Drive wheel for a 6.5 kg indoor robot. It joins a bought shaft hub to a rubber tyre. The datum is on the axle, 11 mm inside the tyre's outer face, with z pointing away from the robot.

- Hub: 25.4 mm diameter, from z = -5.5 to its outer face at z = 4. That face has M3 threads on a 19.05 mm circle, 60 degrees apart. The shaft ends flush with it.
- Tyre: 20.5 mm wide, from z = -9.5 to 11. Its relaxed bore tapers from 98.9 mm at the inner end to 98.3 at the outer. It must sit stretched by 0.7 mm in radius, and mustn't creep toward the robot.
- Load: 26 N radial with the suspension fully up, 18 N sideways in a turn, 1.8 N m at motor stall.
- Room: z = -12.5 to 12.5.
- Dry floors, 4,000 wheels a year.

The wheel needs a true seat for the tyre and a stiff path to a small hub. Moulded PC-ABS gives both in one piece, and is tough enough for knocks against sills.

A 2.5 mm web lies on the hub's outer face, held by three M3 screws. At stall each takes 1.8/(3 x 0.0095) = 63 N. A ring behind the web reaches 5 mm over the hub with 0.1 mm of radial clearance, so the hub centres the wheel and the screws needn't.

Six ribs, 1.5 mm thick, run from this ring to the rim and stiffen the web against the sideways load.

The rim's seat tapers from 100.3 to 99.7 mm, parallel to the tyre's bore, so the stretch is even. The taper is also the mould's draft. A collar 1.35 mm high stops the tyre on the robot's side. The outer edge has none, so the tyre is pushed on from there.

The part in FreeCAD (millimetres):

```python
"""Wheel."""

import math
import FreeCAD as App
import Part
from FreeCAD import Vector

WHEEL_D, WHEEL_W, TRACK = 110, 22, 190  # a wheel meets a 10 mm sill at 35 degrees
M2, M2_5, M3, M4 = 2, 2.5, 3, 4
CLEAR = {M2: 2.3, M2_5: 2.8, M3: 3.4, M4: 4.5}
MOTOR_X = 78


def turned(points):
    """Revolves an outline of (radius, z) about z."""
    outline = Part.makePolygon([Vector(r, 0, z) for r, z in points + points[:1]])
    return Part.Face(outline).revolve(Vector(0, 0, 0), Vector(0, 0, 1), 360)


def sine(degrees):
    return math.sin(math.radians(degrees))


def cosine(degrees):
    return math.cos(math.radians(degrees))


def circle_of(d, count, start=0):
    return [(d / 2 * cosine(start + 360 * k / count), d / 2 * sine(start + 360 * k / count)) for k in range(count)]


def rectangle(x0, x1, width, z):
    """A rectangular wire from x0 to x1, centred on the x axis, at height z."""
    y = width / 2
    return Part.makePolygon([Vector(x0, -y, z), Vector(x1, -y, z), Vector(x1, y, z), Vector(x0, y, z), Vector(x0, -y, z)])


TYRE_T = 5
SHAFT_L = 21
SHAFT_END = MOTOR_X + SHAFT_L - TRACK / 2
WHEEL_HUB_D = 25.4
WHEEL_HUB_PCD = 19.05
WHEEL_WEB = 2.5
WHEEL_SCREWS = circle_of(WHEEL_HUB_PCD, 3)

r, half, end, pilot = WHEEL_D / 2 - TYRE_T, WHEEL_W / 2, SHAFT_END, WHEEL_HUB_D / 2 + 0.1
wheel = turned([(3.5, end + WHEEL_WEB), (r - 2.4, end + WHEEL_WEB), (r - 2.2, half), (r - 0.15, half), (r + 0.15, -half + 1.5), (r + 1.5, -half + 1.5), (r + 1.5, -half), (r - 2, -half), (r - 2.3, end),
                (pilot + 1.8, end), (pilot + 1.6, end - 5), (pilot + 0.1, end - 5), (pilot, end), (3.5, end)])

# ribs under the web, with 1 degree of draft
draft = 4.6 * math.tan(math.radians(1))
rib = Part.makeLoft([
    rectangle(pilot + 1, r - 1, 1.5, end + 0.1),
    rectangle(pilot + 1 + draft, r - 1 - draft, 1.5 - 2 * draft, end + 0.1 - 4.6),
], True, True)
ribs = [rib.rotated(Vector(0, 0, 0), Vector(0, 0, 1), 60 * k) for k in range(6)]
wheel = wheel.multiFuse(ribs).removeSplitter()

holes = [Part.makeCylinder(CLEAR[M3] / 2, WHEEL_W, Vector(x, y, -half)) for x, y in WHEEL_SCREWS]
wheel = wheel.cut(holes)

result = wheel
Part.show(result)
```
